A tile saw's tilting bridge comes to rest upright on two adjustable M5 screws, one at each end. I need the piece that holds such a screw on the tilting plate: two a machine, 6,000 a year.

Take the top of the fixed support as zero height and the plate's inner face as zero depth. The screw stands vertically, 10 mm in from the plate, with its 3.5 mm head resting on the support. A 4.7 mm jam nut locks it. The plate is steel, 3 mm thick, and flat only between 23 and 36 mm above the support; above and below that it is pressed outward, away from you. The rail starts 75 mm above the support.

If only one screw touches, it carries the bridge's whole tilting weight, about 200 N. Spray reaches it.

An angle of 3 mm DC01, laser cut and folded once, puts the thread where the screw is and gives a flat to weld. It is tumbled, spot-welded to the plate, and zinc plated.

The horizontal leg is 16 mm wide, reaches 18 mm in from the plate and has the M5 thread 10 mm out. The thread's edge is only 1.5 mm from the bend, and folding would pull it out of round, so it is drilled and tapped after the fold. With its underside 16 mm above the support there is room for the screw's head and the jam nut, 8.2 mm together, and nearly 8 mm for adjustment.

The upright leg is 30 mm high overall. Its bend ends 22 mm above the support, just where the plate's flat begins, so the whole 13 mm band is there for the weld.

The load bends the upright by 200 × 8.5 = 1,700 N·mm. Over a section of 16 × 3²/6 = 24 mm³ that is about 70 MPa, half of the sheet's lowest yield strength.

The part in OpenSCAD (millimetres):

```openscad
// Stop lug. Y is up, from the horizontal leg's underside, 16 mm above the support; Z runs inward from the plate's inner face.

$fn = 96;

PLATE = 3;
LUG_OUT = 10;

width = 16;
leg_y = 30;
leg_z = LUG_OUT + 8;
corner_r = 2;
hole_d = 5;
eps = 1;

// Points on a quarter circle about the bend's centre
function bend(r, from, to) = [
    for (i = [0 : $fn / 4])
        let (a = from + (to - from) * i / ($fn / 4))
        [2 * PLATE + r * cos(a), 2 * PLATE + r * sin(a)]
];

// The upright and horizontal legs, in profile
module profile() {
    polygon(concat(
        // The bend, inside and outside
        bend(2 * PLATE, 180, 270),
        [[leg_y, 0], [leg_y, PLATE]],
        bend(PLATE, 270, 180),
        [[PLATE, leg_z], [0, leg_z]]
    ));
}

// Outline of a leg, seen on its flat, with its free end at the top
module leg_outline(length) {
    hull() {
        translate([-width / 2, -eps])
            square([width, eps]);
        for (x = [-1, 1])
            translate([x * (width / 2 - corner_r), length - corner_r])
                circle(r = corner_r);
    }
}

module lug() {
    intersection() {
        rotate([90, 0, 90])
            linear_extrude(height = width + 2 * eps, center = true)
                profile();

        // The rounded corners of the upright and horizontal legs
        translate([0, 0, -eps])
            linear_extrude(height = leg_z + 2 * eps)
                leg_outline(leg_y);
        translate([0, leg_y + eps, 0])
            rotate([90, 0, 0])
                linear_extrude(height = leg_y + 2 * eps)
                    leg_outline(leg_z);
    }
}

module hole() {
    translate([0, 0, LUG_OUT])
        rotate([90, 0, 0])
            cylinder(d = hole_d, h = 8, center = true);
}

difference() {
    lug();
    hole();
}
```
